- Hand grip for the release handle of a pickup hitch.
- It goes on the open end of a steel tube, 25 mm outside, powder coated, straight for 99 mm from the end to the first bend.
- The hand pulls across the tube with up to 250 N, often in a wet glove.
- It must stay on without glue or screws, and cover the tube's cut edge.
- The driver should find it quickly in a dark truck bed.
- Sun, frost, rain and road salt.
- 1,500 a year; the tooling budget for the whole hitch is small.

A soft sleeve that is smaller than the tube holds itself on. I make it in TPE with a 24.3 mm bore, so it stretches 0.7 mm over the 25 mm tube. Three rounded rings inside narrow the bore to 23.8 mm and bite harder, at 25, 55 and 85 mm from the closed end. Their round section has a radius of 1 mm and its centre 0.75 mm outside the bore, so it reaches 1.75 mm out and stays within the 2.15 mm wall. A radius of 1.25 mm, centred 1 mm outside the bore, would narrow it just as much, but would reach 2.25 mm out and leave a ridge 0.1 mm high on the outside.

The bore is 101 mm deep, so it covers the whole straight and just reaches the bend. The wall is about 2.1 mm, which keeps the outside near 29 mm, a good size for a gloved hand. The end is closed by 2 mm of material over the tube's edge, with a 3 mm radius outside.

Bright yellow makes it easy to find.

The shape needs only a simple injection mould with one core pin, gated at the closed end. The rings are shallow, and the soft material stretches over them as it comes off the core.

CAD program (CadQuery, mm):

```python
"""Grip. Origin: inside the closed end."""

import cadquery as cq

GRIP_D, GRIP_BORE, GRIP_L, GRIP_END = 28.6, 24.3, 103, 2

grip = (
    cq.Workplane("XY", origin=(0, 0, GRIP_END))
    .circle(GRIP_D / 2)
    .extrude(-GRIP_L)
    .faces(">Z")
    .edges()
    .fillet(3)
)
bore = cq.Workplane("XY").circle(GRIP_BORE / 2).extrude(-GRIP_L)
grip = grip.cut(bore)
for z in (25, 55, 85):
    # rings that bite on the tube, and stay within the grip's wall
    ring = cq.Solid.makeTorus(GRIP_BORE / 2 + 0.75, 1)
    grip = grip.union(cq.Workplane(obj=ring).translate((0, 0, -z)))

result = grip
```
